- Keeps a ball screw and two rail grooves oiled between yearly greasings; one sits at each end of a moving slider.
- Datum: machine plate z = 0, centreline y = 0.
- It lies between two steel plates, held 6 mm apart by steel collars, 4.5 across, at (±12, 20) and (±14.2, 15). The collars take all clamping and stop forces.
- Screw: 12 mm across with a ball groove about 1 deep, whose balls touch it 0.6 below the crest, axis at z = 20, turning at up to 3,000 rpm.
- Rail grooves: centred at y = ±19.15, z = 15, about 3.2 high and 1.6 deep from that centre.
- Room: channel 38.6 wide, floor at z = 5 rising at 30° from y = ±9; a cover's edges at z = 34.5.
- The motor has little torque to spare, so drag must be low. 3,000 a year.

The part has to store oil and touch three moving surfaces lightly. Wool felt does both: it soaks up oil, gives way under light pressure and feeds the contact as it dries. It is laser-cut, because its narrow double holes are hard to cut with a steel-rule die, and soaked before fitting.

The felt fills the 6 mm between the plates and most of the section, since its volume is the oil store. The bore is 11.4, so it presses on the screw's crest by 0.3 and stands as far into the groove. The balls touch the groove 0.6 down, so the oil has to creep the last 0.3 to their track. Two noses, 3.5 high, press into the rail's grooves by about 0.15. More squeeze would cost torque.

The two collar seats on each side would leave a strip of felt under 1 mm between them, which would tear. A 3 mm waist joins them into one hole instead. How long the oil lasts has to be tested, and whether enough of it reaches the balls' track. If not, a bore of 10.5 presses on the track by about 0.15, as the noses do in theirs, but on the crest by 0.75 instead of 0.3, so the drag has to be measured too.

The part in build123d (millimetres):

```python
"""Lubrication unit. A wick that holds 2.3 g of oil, and wipes it onto the screw and both rail grooves between yearly greasings."""

from math import radians, tan
from build123d import *

SLOPE = 30
AXIS_Z = 20
GUIDE_Y, GUIDE_Z = 19.15, 15
BODY_FLAT = 18.4
STACK_Y = 12
STACK_W, STACK_Z, STACK_SHOULDER, STACK_TOP, STACK_TOP_W, STACK_R = 37.4, 6.7, 26, 33, 20, 1.8
LUBE_LUG = 3.5
LUBE_T, WIPE_BORE = 6, 11.4  # the bore presses on the screw's crest by 0.3, and stands as far into its groove
COLLAR_D = 4.5
STOP_COLLAR, COLLAR_WAIST = (14.2, 15), 3  # y, z of the lower collars, which take the stop forces from plate to plate; width of the waist
COLLARS = [(STACK_Y, AXIS_Z), STOP_COLLAR]


def outline(points):
    """A face through corners (u, v), or (u, v, radius) where a corner is rounded."""
    face = Face(Wire.make_polygon([(p[0], p[1], 0) for p in points]))
    for u, v, radius in (p for p in points if len(p) == 3):
        face = face.fillet_2d(radius, [face.vertices().sort_by_distance((u, v, 0))[0]])
    return face if face.normal_at().Z > 0 else -face


def both_sides(half):
    """The corners of a section that is symmetric about u = 0, from those of its right half."""
    return half + [(-p[0], *p[1:]) for p in reversed(half)]


def pair(y, z):
    return [(-y, z), (y, z)]


def stack_corners(inset=0):
    """The corners of the felt's outline, without its noses."""
    side, top, low = STACK_W / 2 - inset, STACK_TOP_W / 2 - inset, STACK_Z + inset
    flat = BODY_FLAT / 2 - inset * tan(radians(SLOPE / 2))
    convex = max(STACK_R - inset, 0.8)
    return both_sides([(flat, low, convex), (side, low + (side - flat) * tan(radians(SLOPE)), convex), (side, STACK_SHOULDER - inset, convex),
                       (top, STACK_SHOULDER - inset, STACK_R + inset), (top, STACK_TOP - inset, convex)])


def lugs(width):
    """The two noses that reach into the rail's grooves."""
    with BuildSketch() as noses:
        with Locations(*pair(GUIDE_Y - 0.5, GUIDE_Z)):
            SlotCenterToCenter(1, width)
    return noses.sketch


def lubrication_outline():
    with BuildSketch() as shape:
        add(outline(stack_corners()))
        add(lugs(LUBE_LUG))
    return shape.face()


def collar_holes():
    """On each side the seats of two collars, joined by a waist."""
    with BuildSketch() as holes:
        for side in (-1, 1):
            upper, lower = (Vector(side * y, z) for y, z in COLLARS)
            with Locations(upper, lower):
                Circle(COLLAR_D / 2)
            SlotCenterPoint((upper + lower) / 2, lower, COLLAR_WAIST)
    return holes.faces()


with BuildPart() as unit:
    with BuildSketch(Plane.YZ):
        add(lubrication_outline())
        with Locations((0, AXIS_Z)):
            Circle(WIPE_BORE / 2, mode=Mode.SUBTRACT)
        add(collar_holes(), mode=Mode.SUBTRACT)
    extrude(amount=LUBE_T)

result = unit.part
```
